An electric leg lifts and levels a survey instrument. This part is its moving member: it joins the nut inside the leg to the ball joint on top.

Datum: the lower end, which seats on the nut.
- The nut's stub has an M26 × 1.5 external thread, 16 mm long. The drive screw, 16 mm across, reaches up to 320 mm into the part.
- The upper end is at 563 and takes a plug with the same thread and length. The ball's centre is 37 above that.
- A plastic guide bush and a rubber wiper, both for 30 mm, run on the outside.
- Fully out, the ball stands 360 mm above the bush.
- Loads: 1,000 N along the leg, and 230 N sideways at the ball in an emergency stop.
- Rain and grit settle on the exposed length.
- 30 a year, three to a robot.

The drive screw has to pass inside, so the rod is a tube. I use polished stainless tube, 30 mm outside with a 3 mm wall. Its surface suits the bush and wiper as bought, and a chipped coating can't start rust under the wiper. The 24 mm bore leaves 4 mm round the screw.

The side load decides the wall: 230 N at 360 mm gives 83 N m at the bush. Over a section modulus of 1,565 mm³ that is 53 MPa, about a quarter of the yield strength.

Only the ends are machined. Each has an M26 × 1.5 internal thread, 18 mm deep for the 16 mm stubs, so nut and plug seat on the rod's end faces and not in the thread. A relief 26.4 mm across ends each thread and leaves 1.8 mm of wall. At the top it lies within 60 mm of the ball, where the bending is small.

The part in build123d (millimetres):

```python
"""Rod."""

from functools import cache
from build123d import *

BELT_BOX_TOP = 47
COLLAR = (40, 3)
THRUST_L = 22
STROKE_OUT = 20
NUT_BODY_L = 24
NUT_NOSE = (26, 16)
ROD_D = 30
ROD_WALL = 3
NUT_L = NUT_BODY_L + 10
PLUG_H = 12
BALL_Z = 720
BALL_STEM = 25
THRUST_Z = BELT_BOX_TOP - COLLAR[1]
NUT_Z = THRUST_Z + THRUST_L + STROKE_OUT
ROD_Z, ROD_TOP = NUT_Z + NUT_L, BALL_Z - BALL_STEM - PLUG_H


def outline(*corners):
    """A polygon; a corner (x, y, r) is rounded."""
    if sum(a[0] * b[1] - a[1] * b[0] for a, b in zip(corners, corners[1:] + corners[:1])) < 0:
        corners = corners[::-1]
    with BuildSketch() as sketch:
        Polygon(*[c[:2] for c in corners], align=None)
        for x, y, r in (c for c in corners if len(c) > 2):
            fillet(sketch.vertices().sort_by_distance((x, y, 0))[0], r)
    return sketch.sketch


def half_section(*corners):
    """Half of a turned piece as (diameter, z); a third number chamfers that corner."""
    points, flat = [Vector(c[0] / 2, c[1]) for c in corners], []
    for k, (p, c) in enumerate(zip(points, corners)):
        near = (points[k - 1], points[(k + 1) % len(points)])
        flat += [p + (q - p).normalized() * c[2] for q in near] if len(c) > 2 else [p]
    return Plane.XZ * outline(*[(p.X, p.Y) for p in flat])


ROD_L, ROD_THREAD, ROD_RELIEF = ROD_TOP - ROD_Z, 18, 3.15
ROD_RELIEF_D = NUT_NOSE[0] + 0.4


@cache
def make_rod():
    end = [(ROD_D, 0, 1), (NUT_NOSE[0], 0), (NUT_NOSE[0], ROD_THREAD), (ROD_RELIEF_D, ROD_THREAD), (ROD_RELIEF_D, ROD_THREAD + ROD_RELIEF),
           (ROD_D - 2 * ROD_WALL, ROD_THREAD + ROD_RELIEF)]
    with BuildPart() as rod:
        revolve(half_section(*end, *[(p[0], ROD_L - p[1], *p[2:]) for p in end[::-1]]), Axis.Z)
    return rod.part


result = make_rod()
```
